Needed: 3,000 a year of the short pipe that joins a gauge's inlet flange to its sensor tube. The datum is the flange's end face.

- Flange, 304: 12.7 mm outside, 9.5 bore, with a centring step 11 mm across and 0.5 deep.
- Sensor tube, 304: its axis crosses the pipe's at a right angle, 33.5 mm from the datum. It is 28.575 mm outside and 26.175 inside, with a 12.8 mm hole for the pipe. A wound sleeve lies close inside its bore, so nothing may stand into it.
- The case has a 12.9 mm opening round the pipe, 12.5 to 15.5 mm from the datum, and bears on it with up to 270 N.
- Worst load: 150 N sideways, 71.5 mm from the datum.
- Both joints are permanent, without crevices toward the vacuum, and leak less than 1e-8 mbar·l/s of helium.

Both neighbours are 304, so I use 304 stock tube and weld both ends. The outside is 12.7 mm, which fits the sensor tube's hole with 0.05 mm all round and the case's opening with 0.1.

A 1.6 mm wall gives the flange's 9.5 mm bore, so the weld there joins like walls. It also carries the load: 150 × 71.5 / 138 mm³ = 78 MPa. A 0.5 mm wall would reach about 190, close to the yield of 205.

The flange end is turned to a spigot 10.95 mm across and 0.5 long, which centres the joint until the weld melts it. The other end passes through the sensor tube's wall and is milled to a saddle of 26.175 mm diameter. It ends flush with the bore, so it clears the sleeve and leaves no ledge. Sawing, turning and milling need no special tool.

The model, in CadQuery:

```python
"""Port tube. Its upper end passes through the envelope's wall, and is coped flush with the bore."""

import cadquery as cq

CASE_H = 64
SLOT_Y = 11
PORT_D, PORT_OUT, FLANGE_L = 12.7, 31, 18.5
PORT_WALL = 1.6
STEP_D, STEP_L, STEP_PLAY = 11, 0.5, 0.05  # centres flange and port tube; the weld melts through it
TUBE_Y = -SLOT_Y
TUBE_D = 28.575
TUBE_WALL = 1.2
TUBE_BORE = TUBE_D - 2 * TUBE_WALL
PORT_L = CASE_H / 2 + PORT_OUT - FLANGE_L + TUBE_Y  # from the tube's axis to the weld

bore = (
    cq.Workplane("YZ", origin=(0, 0, PORT_L))
    .circle(TUBE_BORE / 2)
    .extrude(TUBE_D / 2, both=True)
)

port = (
    cq.Workplane("XY")
    .circle(PORT_D / 2)
    .extrude(PORT_L)
    .faces("<Z")
    .workplane()
    .circle((STEP_D - STEP_PLAY) / 2)
    .extrude(STEP_L)
    .faces("<Z")
    .workplane()
    .hole(PORT_D - 2 * PORT_WALL)
    .cut(bore)
)

result = port
```
